Fingers must not reach the nip where a drive belt meets its idler on a measuring machine's beam. Please design the guard.

Datum: x = 0 and z = 0 at the idler's axis, y = 0 at the beam's rear face, positive to the rear. The belt arrives from −x.

- The wheel has a 17 mm radius and lies between y = −20 and 0. Its axle ends at y = 3.5. The fork that holds it has one cheek, in front of the wheel: y = −31 to −21, x = −11 to 31, and 14 mm above and below the axis.
- The belt is 15 mm wide, centred on y = −10. Its two runs lie 13 to 17 mm above and below the axis.
- The beam's top is at z = −61, its right end at x = 40, where a plate closes the space.
- A hood covers everything at z = 39.5, and bellows close the front at y = −163. A cable chain runs behind y = 67.
- A carriage comes as near as x = −48. Behind the beam its wing and air pad come to x = −7, but stay below z = −196.
- A 3 mm switch lead crosses over the beam at x = 7, z = −33, and drops down behind it at y = 10.

The guard must go on after the belt is tensioned. It carries no load except a hand's push. One per machine, 300 a year.

The hood, the bellows and the end plate already shut the top, the front and the right. Two sides remain: the one the belt comes through, and the rear. One bend reaches both, so the guard is an angle of 1.5 mm 5052-H32 sheet, laser-cut and folded.

The cross leg stands at x = −22, about 5 mm in front of the wheel and well short of the carriage, whose air pad passes 45 mm under the guard. It has two slots, from 8 to 20 mm above and below the axis. They leave 3 mm outside the belt and 5 mm inside it, too little for a finger. The slots are open towards the front, so the guard slides on from behind over a belt that is already tight. It goes on 4 mm to the left of its place, and then moves right.

The rear leg lies 20 mm behind the beam and runs to x = 38. That clears the axle's end and leaves room for the switch lead. Two M4 spacers on the beam hold it, through 4.5 mm holes. The cross leg is cut away round the beam, with 4 mm above it and 1 mm behind. The top edge ends 2.5 mm under the hood.

Two tabs on the cross leg keep fingers out of the nip from the front. The cross leg ends at y = −26, 137 mm short of the bellows, so a hand over the beam can reach round its edge. There it finds 11 mm between cross leg and fork, and slots that stand open for 8.5 mm in front of the belt. Without the tabs, a fingertip could go on into the nip. A cross leg closer to the wheel would not do instead, because a finger's push of 20 N bends it away by about 1.4 mm.

The tabs are bent from the sheet of the slots and fill the nip from inside the belt. They lie 9.5 to 11 mm above and below the axis, are 13 mm wide and reach to x = −12.5, between the wheel's two rims. They leave 2 mm to the belt and to the rims, and 2.5 mm to the face that the belt runs on. The same push of 20 N opens those 2.5 mm to 3.6 mm. ISO 13857 asks for 2 mm behind a slot of up to 4 mm, and the belt meets the wheel 12 mm further on. The tabs also stop a finger that reaches under the wheel and comes from behind.

A small jig bends the tabs before the long fold is made, because a press brake's die would meet the rest of the leg.

The guard has to come off before the belt is slackened, because the wheel then moves towards the cross leg. A hard push from the carriage's side can press the tabs on to the wheel. That scrapes, but it closes the gap.

CAD program (CadQuery, mm):

```python
"""Idler guard. The brief's datum lies at x = 530, y = 160, z = 261 here; the axes point the same way."""

import cadquery as cq

BOTH = (-1, 1)
SHEET = 1.5
PAD_GAP = 20
PLATE_T = 16
BEAM_D = 160
BEAM_H = 200
GUARD_Z, GUARD_POST_Z, GUARD_FRONT = (110, 298), 175, 134
GUARDS = {"Drive guard": (-728, -535, (-700, -580), 3, 8), "Idler guard": (568, 508, (555, 520), 4, 20)}  # free end, corner; places, thread and length of the posts
TAB_END, TAB_HALF, TAB_Y = 517.5, 9.5, (143.5, 156.5)  # the tabs in the nip: free end, from the idler's axis to their inside, and their sides
CAR_TOP = BEAM_H + PAD_GAP + PLATE_T
BELT_BACK = 17
FLEXURE_T = 8
X_BELT_Z = CAR_TOP + FLEXURE_T + BELT_BACK
CLEAR = {3: 3.4, 4: 4.5, 5: 5.5, 6: 6.6, 8: 9, 10: 11}

name = "Idler guard"

end, corner, posts, size, gap = GUARDS[name]
back = BEAM_D + gap
outer = corner - SHEET
bend = corner + SHEET  # bent with an inside radius of one thickness

guard = (
    cq.Workplane("XY", origin=(0, 0, GUARD_Z[0]))
    .moveTo(corner, GUARD_FRONT)
    .lineTo(corner, back - SHEET)
    .tangentArcPoint((bend, back), relative=False)
    .lineTo(end, back)
    .lineTo(end, back + SHEET)
    .lineTo(bend, back + SHEET)
    .tangentArcPoint((outer, back - SHEET), relative=False)
    .lineTo(outer, GUARD_FRONT)
    .close()
    .extrude(GUARD_Z[1] - GUARD_Z[0])
)

openings = [(GUARD_Z[0], BEAM_H + 4)]
for s in BOTH:  # the belt's two runs
    openings.append(sorted((X_BELT_Z + s * (BELT_BACK - 9), X_BELT_Z + s * (BELT_BACK + 3))))
for low, high in openings:
    guard = guard.cut(
        cq.Workplane("XY", origin=(corner - 4, 0, low)).box(8, BEAM_D + 1, high - low, centered=False)
    )

# two tabs, bent from the slots' sheet, fill the nip
low, high = X_BELT_Z - TAB_HALF, X_BELT_Z + TAB_HALF
tabs = (
    cq.Workplane("XZ", origin=(0, TAB_Y[1], 0))
    .moveTo(TAB_END, low)
    .lineTo(bend, low)
    .tangentArcPoint((corner, low + SHEET), relative=False)
    .lineTo(corner, high - SHEET)
    .tangentArcPoint((bend, high), relative=False)
    .lineTo(TAB_END, high)
    .lineTo(TAB_END, high + SHEET)
    .lineTo(bend, high + SHEET)
    .tangentArcPoint((outer, high - SHEET), relative=False)
    .lineTo(outer, low + SHEET)
    .tangentArcPoint((bend, low - SHEET), relative=False)
    .lineTo(TAB_END, low - SHEET)
    .close()
    .extrude(TAB_Y[1] - TAB_Y[0])
)
guard = guard.union(tabs)

post_holes = (
    cq.Workplane("XZ", origin=(0, back, 0))
    .pushPoints([(x, GUARD_POST_Z) for x in posts])
    .circle(CLEAR[size] / 2)
    .extrude(-SHEET)
)

result = guard.cut(post_holes)
```
